A tamping rammer is tipped onto its front bar and pushed onto a truck bed, so a roller has to turn on that bar with half the machine's weight on it, 300 N, or 600 N over a sill. The bar is a painted steel tube of 25 mm, straight for 230 mm between bends and already welded into the handle, with a sleeve 28 mm across and 104 mm long fixed at its middle; up to 80 mm of diameter is free. The roller must therefore go on from the sides, in two pieces, and run without grease in mud; that makes 6,000 pieces a year.

Two equal pieces need only one mould, so I make the half fit its own twin. Four M6 screws, at ±84 mm along and ±21 mm across, join them. Each pocket is a 10.4 mm hexagon that passes a screw head in one half and holds a nut in the other.

The material is PA6, injection moulded, which runs dry on the bar. The bore is 25.8 mm, for 0.8 mm of play.

The roller is 230 mm long, with two 66 mm drums and a waist of 50 mm between them. Inside it is hollow. The middle room takes the 28 mm sleeve, and the webs at its ends are bored smaller than that, so they catch the sleeve's ends and keep the roller central with about 1.4 mm of play a side.

A small flat at one end of the hub takes the gate, clear of the joint and the bar.

The model, in FreeCAD:

```python
"""Roller half."""

import math
import FreeCAD as App
import Part
from FreeCAD import Vector

DRAFT = 1
CLEAR = {6: 6.6, 8: 9, 10: 11, 12: 13}
TUBE_D = 25
ROLLER_D = 66
ROLLER_L = 230
ROLLER_X = 84
ROLLER_Y = 21
SLOPE = math.tan(math.radians(DRAFT))


def turned(profile):
    """Corners (radius, x) or (radius, x, fillet) revolved about x, upper half only."""
    points = [Vector(c[1], c[0], 0) for c in profile]
    edges = []
    start = points[0]
    for i in range(1, len(profile)):
        corner = points[i]
        if len(profile[i]) > 2:
            fillet = profile[i][2]
            back = (points[i - 1] - corner).normalize()
            ahead = (points[i + 1] - corner).normalize()
            half_angle = back.getAngle(ahead) / 2
            length = fillet / math.tan(half_angle)
            middle = corner + (back + ahead).normalize() * (fillet / math.sin(half_angle) - fillet)
            arc_start, arc_end = corner + back * length, corner + ahead * length
            edges.append(Part.LineSegment(start, arc_start).toShape())
            edges.append(Part.Arc(arc_start, middle, arc_end).toShape())
            start = arc_end
        else:
            edges.append(Part.LineSegment(start, corner).toShape())
            start = corner
    edges.append(Part.LineSegment(start, points[0]).toShape())
    return Part.Face(Part.Wire(edges)).revolve(Vector(0, 0, 0), Vector(1, 0, 0), 180)


ROLLER_SCREWS = [(x, y) for x in (ROLLER_X, -ROLLER_X) for y in (ROLLER_Y, -ROLLER_Y)]
ROLLER_POCKET, ROLLER_FLOOR, ROLLER_BORE = 10.4, 10, TUBE_D + 0.8
GATE_Y, GATE_W, GATE_H = 16.5, 4, 2  # a flat land on the hub's free end takes the gate, clear of the other half and of the bar


def at_screws(shape):
    return [shape.translated(Vector(x, y, 0)) for x, y in ROLLER_SCREWS]


def hexagon(across_flats, z):
    radius = across_flats / 2 / math.cos(math.radians(30))
    corners = [
        Vector(radius * math.cos(math.radians(a)), radius * math.sin(math.radians(a)), z)
        for a in range(0, 360, 60)
    ]
    return Part.makePolygon(corners + corners[:1])


def roller_pocket():
    """Takes the screw's head in one half, and holds its nut in the other."""
    depth = ROLLER_D / 2 - ROLLER_FLOOR
    hole_r = (CLEAR[6] + 0.4) / 2
    pocket = Part.makeLoft(
        [
            hexagon(ROLLER_POCKET, ROLLER_FLOOR),
            hexagon(ROLLER_POCKET + 2 * depth * SLOPE, ROLLER_FLOOR + depth),
        ],
        True,
        True,
    )
    return pocket.fuse(Part.makeCone(hole_r - ROLLER_FLOOR * SLOPE, hole_r, ROLLER_FLOOR))


r, end = ROLLER_D / 2, ROLLER_L / 2
outside = [(0, 0), (25, 0), (25, 20, 100), (28, 53), (r - 2, 54), (r, 58, 3), (r, end - 6, 3), (r - 5, end - 3.5), (21, end - 3), (20, end - 0.8), (12, end), (0, end)]
rooms = [[(0, 0), (22, 0), (22, 20, 100), (25.3, 52.8), (0, 54.2)], [(0, 55.4), (28.5, 57), (r - 3, 58.5), (r - 3, end - 7.5), (r - 6, end - 6.2), (18.6, end - 5.6), (17.6, end - 3.5), (0, end - 2)]]


def bar(radius):
    """Cylinder along x, as long as the roller."""
    cylinder = Part.makeCylinder(radius, 2 * end)
    cylinder.Placement = App.Placement(Vector(-end, 0, 0), App.Rotation(Vector(0, 1, 0), 90))
    return cylinder


half = turned(outside)
for room in rooms:
    half = half.cut(turned(room))
half = half.fuse(half.mirror(Vector(0, 0, 0), Vector(1, 0, 0))).removeSplitter()

post = Part.makeCone(15.5 / 2, 15.5 / 2 + r * SLOPE, r)
gate = Part.makeBox(2, GATE_W, GATE_H, Vector(end - 2, GATE_Y - GATE_W / 2, 0))
around = bar(60).cut(bar(ROLLER_D / 2))
bore = bar(ROLLER_BORE / 2)

half = half.fuse(at_screws(post) + [gate]).removeSplitter()
half = half.cut(around).cut(bore).cut(at_screws(roller_pocket()))

result = half.removeSplitter()
Part.show(result)
```
